Where a tube leaves the front of a drone's left wing, one piece must smooth the airflow and also hold a landing leg. The tube is 34.925 mm across and runs fore and aft, 480 mm left of the centre line and 5 mm above the chord plane. The wing's leading edge crosses it at x 84, where x is measured aft from the leading edge on the centre line. The leg is a vertical 9.525 mm rod at x 78, with its foot 210 mm below the chord plane. A landing at 1 m/s pushes the leg up with a peak of about 1.2 kN, and the foot may also drag sideways. Tube, wing and leg are all glued to the piece. It works in rain and dust, and 120 are made a year.

The fairing joins a round tube to a curved, swept wing and grows a leg boss underneath. Powder printing in PA12 makes that in one piece, and the material is tough rather than brittle.

The body widens at each side, where the tube enters the wing, then sinks into the surface. Against the skin its rim ends in a 0.8 mm land, because a feather edge would chip.

The boss tapers from about 26 mm across under the tube to 15 mm at its lower end, as the bending from a dragging foot grows upward. The leg sits 65 mm deep. If the glue alone takes 1.2 kN, its 1,945 mm² see 0.6 MPa. The hole stops 2.4 mm below the tube's bore, so the rod's end also pushes on solid material. Both bores leave 0.1 mm all round for glue.

The model, in build123d:

```python
"""Left socket fairing. Blends the front sleeve into the leading edge, and carries the leg."""

import functools
import math
from bisect import bisect
from build123d import *

LEFT, RIGHT = -1, 1
LOWER, UPPER = -1, 1
WING = [  # y, leading edge, trailing edge, height of the back, depth of the belly
    (0, 0, 622, 70, 44),
    (160, 10, 607, 66, 41),
    (325, 42, 562, 55, 33),
    (480, 84, 494, 40, 25),
    (600, 120, 455, 31, 20),
    (735, 165, 444, 24, 16),
    (870, 213, 462, 20.5, 13.5),
    (1020, 267, 497, 18, 12),
    (1270, 359, 558, 14.5, 9.5),
    (1400, 416, 589, 12, 8),
    (1530, 488, 620, 8.5, 5.5),
    (1600, 535, 635, 4, 3),
]
AEROFOIL = {UPPER: ((2.6, 2.95, 1.1), (2.6, 2.3, 0.3)), LOWER: ((2.75, 2.55, 3.0), (2.75, 3.5, 3.2))}
AEROFOIL_BLEND = (520, 870)
TAIL_EDGE = 0.5  # each skin's share of the blunt trailing edge
BOND = 0.1  # glue line
FAIRING_LAND = 0.8  # the printed fairings end this thick on the skin
ARM_Y, ARM_Z = 480, 5
SOCKET_D = 34.925
LEG_X = 78
LEG_D = 9.525
LEG_TOP = -15
LEG_BOSS_Z = -80
LEG_BOSS_RADII = (7.5, 13.5)
BASE = (Align.CENTER, Align.CENTER, Align.MIN)
HANG = (Align.CENTER, Align.CENTER, Align.MAX)


@functools.cache
def station(y):
    """Leading edge, trailing edge, back and belly at y, on fair curves through the rows."""
    rows = [(-WING[1][0], *WING[1][1:]), *WING]
    k = min(bisect([row[0] for row in rows], abs(y)), len(rows) - 1)

    def slope(i, c):
        a, b = rows[i - 1], rows[i]
        before = (b[c] - a[c]) / (b[0] - a[0])
        if i + 1 == len(rows):
            return before
        n = rows[i + 1]
        after = (n[c] - b[c]) / (n[0] - b[0])
        return (before * (n[0] - b[0]) + after * (b[0] - a[0])) / (n[0] - a[0])

    h = rows[k][0] - rows[k - 1][0]
    t = (abs(y) - rows[k - 1][0]) / h
    return [(1 - t) ** 2 * ((1 + 2 * t) * rows[k - 1][c] + t * h * slope(k - 1, c)) + t * t * ((3 - 2 * t) * rows[k][c] + (t - 1) * h * slope(k, c)) for c in range(1, 5)]


def height(x, y, side, depth=0):
    """z of the back or belly, or of the surface that lies depth inside it."""
    nose, tail, back, belly = station(y)
    out = min(max((abs(y) - AEROFOIL_BLEND[0]) / (AEROFOIL_BLEND[1] - AEROFOIL_BLEND[0]), 0), 1)
    a, b, c = (inner + (outer - inner) * out * out * (3 - 2 * out) for inner, outer in zip(*AEROFOIL[side]))
    high = back if side == UPPER else belly

    def curve(s):
        return high * math.sqrt(s) * (1 - s) * (a * (1 - s) ** 2 + 2 * b * s * (1 - s) + c * s * s) + TAIL_EDGE * s

    s = max((x - nose - depth) / (tail - nose - depth), 0)
    rise = (curve(s + 1e-8) - curve(s)) / 1e-8 / (tail - nose)
    return side * (curve(s) - depth * (math.hypot(1, rise) - rise * (1 - s) + 0.3 * (1 - math.sqrt(s)) ** 30))


def steps(a, b, count):
    return [a + (b - a) * k / count for k in range(count + 1)]


def closed(points, *corners):
    """A spline through the points, closed by straight lines over the corners."""
    points = [Vector(p) for p in points]
    back = [points[-1], *map(Vector, corners), points[0]]
    return Wire([Edge.make_spline(points, parameters=list(range(len(points)))), *(Edge.make_line(a, b) for a, b in zip(back, back[1:]))])


def handed(part, hand):
    return part if hand == RIGHT else mirror(part, Plane.XZ)


CHORDWISE = Rot(0, 90, 0)


def flare(rows, y, z):
    return Solid.make_loft([Wire([Edge.make_ellipse(wide + 0.01, high, Plane((x, y, z), (0, 1, 0), (1, 0, 0)))]) for x, wide, high in rows])


def leading_edge(y, width, more):
    """The front of the wing about y, grown by more."""
    sections = []
    for v in steps(y - width / 2, y + width / 2, 4):
        nose = station(v)[0]
        points = [(nose + 110 * t * t - more, v, height(nose + 110 * t * t, v, UPPER if t > 0 else LOWER) + more * math.tanh(20 * t)) for t in steps(-1, 1, 32)]
        sections.append(closed(points))
    return Solid.make_loft(sections)


def seated_flare(rows, y, z, width):
    """A flare that is glued on the leading edge. Its rim is a land, square to the skin, and nowhere a feather edge."""
    with BuildPart() as blend:
        add(flare(rows, y, z))
        add(leading_edge(y, width, BOND + FAIRING_LAND), mode=Mode.SUBTRACT)
        thicken(blend.faces().sort_by_distance((station(y)[0], y, 0))[0], 2 * FAIRING_LAND)
        add(leading_edge(y, width, BOND), mode=Mode.SUBTRACT)
    return blend.part


hand = LEFT

r = SOCKET_D / 2 + 1.1
with BuildPart() as fairing:
    add(seated_flare([(56, r, r), (70, r + 1, r + 0.3), (84, r + 6, r + 1), (98, r + 12, r + 2), (114, r + 10, r + 2), (130, r + 2, r)], ARM_Y, ARM_Z, 90))
    with Locations((LEG_X, ARM_Y, LEG_BOSS_Z)):
        Cone(*LEG_BOSS_RADII, -LEG_BOSS_Z - 3, align=BASE)
    with Locations(Pos(LEG_X, ARM_Y, ARM_Z) * CHORDWISE):
        Hole(SOCKET_D / 2 + BOND, 80)
    with Locations((LEG_X, ARM_Y, LEG_TOP)):
        Cylinder(LEG_D / 2 + BOND, -LEG_BOSS_Z, align=HANG, mode=Mode.SUBTRACT)

result = handed(fairing.part, hand)
```
